Design the fixed axle that carries both suspension rockers of a 20 kg robot. All positions are distances from the vehicle's centre plane, the same on both sides.

- Brackets hold it from 89 to 123 mm, in 42 mm bores. Each has an M6 set screw from above at 106 mm.
- Two ball bearings per side, 40 mm bore and 7 mm wide, start at 130 and 160 mm. Their inner rings must stay put. A 3 mm spacer ring lies outboard of the second.
- Four 7 mm cables come down into it through a 26 mm hole in the deck, straight above it at the centre plane, and leave by its ends, two each way. Their plugs measure 13.5 mm across the corners. Outside the ends they turn away at 184 mm.

Each rocker pushes up with 220 N, 244 mm out. Dust and wet grass. Three a year.

The axle must be hollow for the cables, so it is turned from 6061 with a 35 mm bore, and ends at 176 mm, before the cables turn.

Its diameters step down outward, so everything slides on from the ends. A 44.6 mm shoulder stops each bracket. The 42 mm seat runs on to 130 mm, where its step stops the first bearing. A groove beyond the spacer takes a standard 40 mm circlip. The middle is turned down to 38 mm.

A 26 mm hole in the top lets the cables in. This is the weakest section: 220 N acts 138 mm outside the bracket's centre, and 30 N m over about 680 mm³ is 45 MPa. Even with a notch factor of three, that stays below the yield of 6061-T6.

Two milled flats, 8 mm long, give the set screws a seat. They stop the tube from turning and leave no burr on the round to jam in the bracket.

The part in CadQuery (millimetres):

```python
"""Cross tube. Carries both rockers, so that the deck takes no bending from the wheels; the leads run inside it.

z runs along the axle from the vehicle's centre plane; +y is up.
"""

import cadquery as cq

SLIP = 0.04
LEAD_IN = 0.5
BRACKET_W = 89
SET_SCREW_W = 106
TUBE_SEAT_D, TUBE_WAIST_D, TUBE_BORE, TUBE_END_W, TUBE_FLAT, TUBE_FLAT_L = 42, 38, 35, 176, 0.5, 8
TUBE_SHOULDER = (44.6, 3)  # stands against each bracket
RING_GROOVE_D = 37.5
RING_GROOVE = 1.85
RING_SPACER = (43.5, 3)
ROCKER_BEARING, ROCKER_BEARING_W = (40, 52, 7), (130, 160)  # 6808
GROMMET_D = 26


def cross_tube_profile():
    seat, journal, groove, shoulder = (TUBE_SEAT_D - SLIP) / 2, ROCKER_BEARING[0] / 2, RING_GROOVE_D / 2, TUBE_SHOULDER[0] / 2
    first, ring, back = ROCKER_BEARING_W[0], ROCKER_BEARING_W[1] + ROCKER_BEARING[2] + RING_SPACER[1], BRACKET_W - TUBE_SHOULDER[1]
    half = [(TUBE_WAIST_D / 2, back - 8), (shoulder, back), (shoulder, BRACKET_W), (seat, BRACKET_W), (seat, first), (journal, first), (journal, ring), (groove, ring),
            (groove, ring + RING_GROOVE), (journal, ring + RING_GROOVE), (journal, TUBE_END_W - LEAD_IN), (journal - LEAD_IN, TUBE_END_W),
            (TUBE_BORE / 2 + LEAD_IN, TUBE_END_W), (TUBE_BORE / 2, TUBE_END_W - LEAD_IN)]
    return [(r, -z) for r, z in reversed(half)] + half


shaft = cq.Workplane("XZ").polyline(cross_tube_profile()).close().revolve(360, (0, 0, 0), (0, 1, 0))

flats = (
    cq.Workplane("XZ", origin=(0, TUBE_SEAT_D / 2 - TUBE_FLAT, 0))
    .pushPoints([(0, s * SET_SCREW_W) for s in (-1, 1)])
    .rect(TUBE_SEAT_D, TUBE_FLAT_L)
    .extrude(-2)
)
grommet_hole = cq.Workplane("XZ").circle(GROMMET_D / 2).extrude(-TUBE_SEAT_D)

result = shaft.cut(flats).cut(grommet_hole)
```
